On the sides of a prosthetic knee, each main pin ends in a round cap, 14 mm across, that stands 2.8 mm proud of the link. The plate surrounds this cap so that clothing can't catch on it, and leaves room for the 3 mm head of a small screw that locks the cap against turning: the head stands in one of 16 round notches in the cap's edge, each 3.3 mm across and centred on the screw's circle. Measured from the pin's axis, the lock screw is at 8.1 mm, 25 degrees clockwise, seen from outside on either side of the knee, from the line to the plate's own fixing, a countersunk M4 screw at 17.2 mm. Nothing may stand prouder than the cap. The plate carries no working load but meets sweat, rain and knocks. One design should serve both sides of the knee; 6,000 are needed a year.

Nothing loads this plate, so its shape follows the three things it surrounds. I mill it from flat 6061-T6 bar, 2.8 mm thick, level with the cap. The outline is a teardrop: 8.6 mm radius round the cap, 5.7 mm round the fixing screw, joined by straight tangents.

The large hole is 14.2 mm, which gives the cap 0.1 mm all round and leaves a 1.5 mm rim. A 3.3 mm hole for the lock screw's head breaks into it, so the head can stand in plate and cap at once. The fixing hole is 4.5 mm with a 9.1 mm, 90 degree sink, which takes the screw's head flush. A 1 mm radius round the upper edge lets cloth slide over. Seen from outside, the lock screw is always on the same hand, so one plate serves both sides.

The model, in CadQuery:

```python
"""Keeper plate."""

import math
import cadquery as cq

CAP_D = 14
CAP_T = 2.8
NOTCH_D = 3.3
LOCK_R = 8.1
KEEPER_LENGTH = 17.2
KEEPER_R = 8.6
KEEPER_TIP_R = 5.7
KEEPER_LOCK = -25
KEEPER_HOLE, KEEPER_CLEAR, KEEPER_SINK, KEEPER_EDGE = CAP_D + 0.2, 4.5, 9.1, 1


def polar(origin, length, angle):
    return origin[0] + length * math.cos(math.radians(angle)), origin[1] + length * math.sin(math.radians(angle))


# The straight sides touch both end arcs at this angle from +x
tangent = math.degrees(math.acos((KEEPER_R - KEEPER_TIP_R) / KEEPER_LENGTH))
tip = (KEEPER_LENGTH, 0)

keeper = (
    cq.Workplane("XY")
    .moveTo(*polar((0, 0), KEEPER_R, -tangent))
    .lineTo(*polar(tip, KEEPER_TIP_R, -tangent))
    .threePointArc((KEEPER_LENGTH + KEEPER_TIP_R, 0), polar(tip, KEEPER_TIP_R, tangent))
    .lineTo(*polar((0, 0), KEEPER_R, tangent))
    .threePointArc((-KEEPER_R, 0), polar((0, 0), KEEPER_R, -tangent))
    .close()
    .extrude(CAP_T)
    .faces(">Z")
    .edges()
    .fillet(KEEPER_EDGE)
)

keeper = (
    keeper.faces(">Z")
    .workplane(origin=(0, 0, CAP_T))
    .pushPoints([(0, 0)])
    .hole(KEEPER_HOLE)
    .pushPoints([polar((0, 0), LOCK_R, KEEPER_LOCK)])
    .hole(NOTCH_D)
    .pushPoints([tip])
    .cskHole(KEEPER_CLEAR, KEEPER_SINK, 90)
)

result = keeper
```
